Two disc brushes of a scrubbing machine turn side by side under a common deck, with a rubber skirt round them against spray. This part presses the skirt onto the deck's rim.

Sizes are from the midpoint between the brush axes, y forward, heights from the floor with the deck down.

- Brush axes: 102 mm to each side.
- The skirt, 2 mm thick, lies on an aluminium rim. Its outside runs at 114 mm round each axis, with straight runs between. It covers heights 6 to 60.
- At the rear the skirt is open for 82 mm to each side of the middle, where the water leaves.
- The rim can be drilled to suit, from height 34 up.
- A castor turns just ahead. Within 70 mm of the middle line nothing, fastenings included, may stand more than 118 mm forward.
- It holds only the rubber's own spring and drag.
- Always wet, with detergent; skirts are replaced.
- 300 a year.

Rubber alone would tear at its screws and gape between them, so a continuous band spreads the clamping. Constant wet and detergent call for 304 stainless. A strip 20 high and 1.5 thick is laser-cut with its holes and rolled to the skirt's outline, open at the rear like the skirt.

The castor decides the front. The band's outside lies at 115.5 mm, 2.5 inside the limit. An M4 button head adds 2.2, which would use up nearly all of that, so no screw stands in the middle. Each half has three 4.5 mm holes: 15° from straight ahead, at the side, and 15° from straight back. The front ones lie 132 mm from the middle line, clear of the castor.

The price is a run of about 264 mm across the front without a screw, where the strip's own stiffness must press. The holes sit at mid-height, 47 mm up.

The model, in CadQuery:

```python
"""Skirt strap."""

import math
import cadquery as cq

BRUSH_X = 102
PAN_R = 112
SKIRT_T = 2
BAND_T = 1.5
BAND_Z = 47
SIDES = (-1, 1)
CLEAR = {3: 3.4, 4: 4.5, 5: 5.5, 6: 6.6, 8: 9}  # ISO 273 clearance holes
polar = lambda r, angle, x=0, y=0: (x + r * math.cos(math.radians(angle)), y + r * math.sin(math.radians(angle)))


def facing(point, way, across=(0, 0, 1)):
    """A place whose z points along way."""
    return cq.Plane(origin=point, xDir=across, normal=way)


BAND_SCREWS = [(cq.Vector(s * BRUSH_X, 0, BAND_Z), cq.Vector(*polar(1, 90 - s * a), 0)) for s in SIDES for a in (15, 90, 165)]  # centre, way


def bores(places, d, depth=12):
    """Drills that reach depth to both sides of each place."""
    return [cq.Workplane(place).circle(d / 2).extrude(depth, both=True) for place in places]


inside = PAN_R + SKIRT_T
t = BAND_T
low = BAND_Z - 10
high = BAND_Z + 10
hole = CLEAR[4]

band = (
    cq.Workplane("XY", origin=(0, 0, low))
    .slot2D(2 * BRUSH_X + 2 * (inside + t), 2 * (inside + t))
    .slot2D(2 * BRUSH_X + 2 * inside, 2 * inside)
    .extrude(high - low)
)
band = band.cut(
    cq.Workplane("XY", origin=(0, -PAN_R, low))
    .rect(2 * BRUSH_X - 40, 40)
    .extrude(high - low)
)
for bore in bores([facing(centre + way * inside, way) for centre, way in BAND_SCREWS], hole):
    band = band.cut(bore)

result = band
```
